This spacer stands between an air cylinder's rod eye and a crank. One M10 screw clamps eye, spacer and crank together, and is loosened to move the eye along the crank's slot.

From the face of the eye's ball to the crank is 18 mm. The ball's flat face is 12.8 mm across with a 10 mm bore. The eye's housing, 26 mm in diameter, tilts a little and ends 1.75 mm short of that face. On the other side is a flat bar 32 mm wide with a 10.5 mm slot along its middle.

The cylinder pushes with up to 628 N, square to the screw and 25 mm from the bar. At full swing nearly all of it acts along the slot, so only friction holds the setting. Oily air, about 300 a year.

A plain ring, turned from mild steel bar and blackened, does this. Its length is the 18 mm gap, and its 10.5 mm bore slips over the screw.

The free choice is the outside. It has to bridge the 10.5 mm slot and resist tipping: 628 N x 25 mm is 15.7 N m at the bar. Along the slot, a ring of 20 mm diameter has bar under it only out to 8.5 mm from the screw, so below 1.8 kN of clamping it tips over. Keeping it flat, with no edge lifting, takes 8.6 kN, as the middle of the pressure must then lie within 1.83 mm of the screw's axis. The ring rests on about 114 mm² of bar beside the slot and stays within the bar's 32 mm.

Friction asks for less. With two faces at 0.15, holding 628 N along the slot takes 2.1 kN. The limit at the other end is the ball's narrow face, only 43 mm², where 10 kN already means about 230 MPa. The screw should be tightened to about 9 kN, between 8.6 and 10. If it comes out a quarter lower, an edge lifts slightly; a quarter higher, the ball may dent the ring a little. The setting holds either way.

The part in CadQuery (millimetres):

```python
"""Eye spacer."""

import cadquery as cq

PIVOT_FACE = 73
WASHER_T = 2
CRANK_X = 96
SLOT_W = 10.5
CRANK_BAR_X = (14, 25)
SWING_CYL_X = PIVOT_FACE + WASHER_T + 10
EYE_W = 14


def tube(outside, inside, length):
    return cq.Workplane("XY").circle(outside / 2).circle(inside / 2).extrude(length)


EYE_SPACER = (20, SLOT_W, CRANK_X + CRANK_BAR_X[0] - SWING_CYL_X - EYE_W / 2)

result = tube(*EYE_SPACER)
```
